Needed: 10,000 a year of the member that joins two casters to the thin bottom shelf of a children's book cart. Two run lengthwise under each cart.

From the member's middle, the end panels stand at ±230 mm and the caster pivots at ±179 mm. Each caster has a plate 32 mm along the member and 37.5 mm across it, 1.5 mm thick, with four holes on 23 mm along by 29 mm across. Its wood screws are 3.5 × 16 mm.

The shelf lies on top. Screws of 4 mm with a 2.8 mm core come down through it at 0 and ±128 mm and reach 16.5 mm below its underside.

The full cart weighs 42 kg, and one caster may carry 13 kg. Children can touch the long edges.

The job is to give screws enough wood. Caster screws reach 14.5 mm up and shelf screws 16.5 mm down, so I choose pine 20 mm thick, with the grain lengthwise. The pilots stop short of the far face: 15.5 mm deep from below and 17 mm from above.

A width of 44 mm carries the whole 37.5 mm plate with about 3 mm beyond it on each side. Bending hardly matters: half the cart, 206 N spread between the casters, gives under 4 MPa.

The bar is 459 mm long. That leaves 0.5 mm at each end panel, so the bar never forces the panels apart, and no finger gap opens.

It is planed with 2 mm rounds on the long edges, sawn, bored in a jig and varnished. Pilots are 2.8 mm for the shelf screws and 2.4 mm for the caster screws.

The model, in CadQuery:

```python
"""Base bar."""

import cadquery as cq

SPAN = 460  # between the sides
BOARD_T = 9  # thickness of the shelf on top
EDGE_R = 2
BAR_T = 20
BAR_W = 44  # takes the caster plate
PLAY = 0.5  # for saw and paint, at each end of the bar
BAR_L = SPAN - 2 * PLAY
CORE = 2.8
FACE_SCREW_LENGTH = 25  # down through the shelf into the bar
FACE_SCREW_PILOT = CORE
CASTER_SCREW_LENGTH = 16
CASTER_SCREW_PILOT = 2.4
SINK = 0.5  # countersunk heads lie below the face
SPARE = 1  # a blind hole's depth beyond what goes into it; half of it where the wood behind is thin
BAR_SCREWS = (-128, 0, 128)  # down through the bottom shelf
CASTER_Y = 179
PLATE_T = 1.5
PLATE_HOLES = (29, 23)
PLATE_PATTERN = [(i * PLATE_HOLES[0] / 2, j * PLATE_HOLES[1] / 2) for i in (-1, 1) for j in (-1, 1)]
CASTER_HOLES = [(x, s * CASTER_Y + y) for s in (-1, 1) for x, y in PLATE_PATTERN]
FACE_PILOT = FACE_SCREW_LENGTH + SINK - BOARD_T + SPARE / 2
CASTER_PILOT = CASTER_SCREW_LENGTH - PLATE_T + SPARE

bar = (
    cq.Workplane("XY")
    .box(BAR_W, BAR_L, BAR_T)
    .edges("|Y")
    .fillet(EDGE_R)
    .faces(">Z")
    .workplane(origin=(0, 0, 0))
    .pushPoints([(0, y) for y in BAR_SCREWS])
    .hole(FACE_SCREW_PILOT, FACE_PILOT)
    .faces("<Z")
    .workplane(origin=(0, 0, 0))
    .pushPoints(CASTER_HOLES)
    .hole(CASTER_SCREW_PILOT, CASTER_PILOT)
)

result = bar
```
